A pool robot on free-running wheels needs something to loosen sand ahead of its suction slots.
- It sits in a channel under the robot's tray, 171 x 15 mm at its flat roof, which lies 18.5 mm above the pool floor. The channel's mouth is 10.5 mm above the floor.
- Above the roof the tray has bosses, 7.5 mm across and 16 mm high, on the centre line at 0 and ±78 mm. Each has a 2.8 mm pilot hole, 14 mm deep and open at the roof, for a 3.5 x 16 mm thread-forming screw with a 6.6 mm head.
- It must touch the floor along most of its length, yet leave the robot's weight on the wheels: under water that is only about 5 to 12 N.
- It is dragged both ways over tile, liner and concrete in chlorinated water.
- Owners will want to replace it.
- 60,000 a year.

With so little weight to spare, the bristles have to be soft, and length is the cheapest softness. The bar is therefore only 3 mm thick and lies against the channel's roof, which leaves 16 mm of bristle. Unbent, they reach 0.5 mm past the floor, so they fold over slightly whichever way the robot runs.

Bar and bristles are one injection moulding in TPE, which bends without a set of separate tufts to fix. Each bristle tapers from 1.4 to about 0.95 mm, so it draws from the mould. There are 52, in two rows 7 mm apart, staggered by half a pitch so that one row sweeps the other's gaps. Four places in the middle stay empty for a screw head. The bar is 170 x 14 mm with three 3.9 mm holes under the tray's bosses, so three screws from below release it.

The model, in CadQuery:

```python
"""Brush bar. It lies up in a channel of the tray, so that its bristles are long, fold over and leave the weight on the wheels.
z = 0 is the channel's roof, 18.5 above the pool floor; the bristles point toward -z."""

import math
import cadquery as cq

WALL = 3
SCREW_D = 3.5
CLEAR_D = 3.9
BRUSH_Z = 18.5
BRUSH_L = 170
BRUSH_W = 14
BRUSH_SCREW_X = 78
BRISTLE_D, BRISTLE_PITCH, BRISTLES, BRISTLE_FOLD = 1.4, 5, 28, 0.5  # unbent, the bristles reach so far past the floor
SIDES = (1, -1)


def tan(degrees):
    return math.tan(math.radians(degrees))


def peg(d, h, draft):
    """A round bristle, d across at its root; the draft thins it toward -z."""
    return cq.Solid.makeCone(d / 2, d / 2 - h * tan(draft), h, cq.Vector(0, 0, 0), cq.Vector(0, 0, -1))


brush = (
    cq.Workplane("XY")
    .rect(BRUSH_L, BRUSH_W)
    .extrude(-WALL)
    .edges("|Z")
    .fillet(4)
    .pushPoints([(-BRUSH_SCREW_X, 0), (0, 0), (BRUSH_SCREW_X, 0)])
    .hole(CLEAR_D)
)

rows = [(BRISTLE_PITCH * (k - (BRISTLES - 1) / 2 + s / 4), s * BRUSH_W / 4) for k in range(BRISTLES) for s in SIDES]
bristle = peg(BRISTLE_D, BRUSH_Z + BRISTLE_FOLD - WALL, 0.8)
bristles = (
    cq.Workplane("XY", origin=(0, 0, -WALL))
    .pushPoints([at for at in rows if abs(at[0]) > SCREW_D + 1])
    .eachpoint(lambda loc: bristle.moved(loc))
)

result = brush.union(bristles)
```
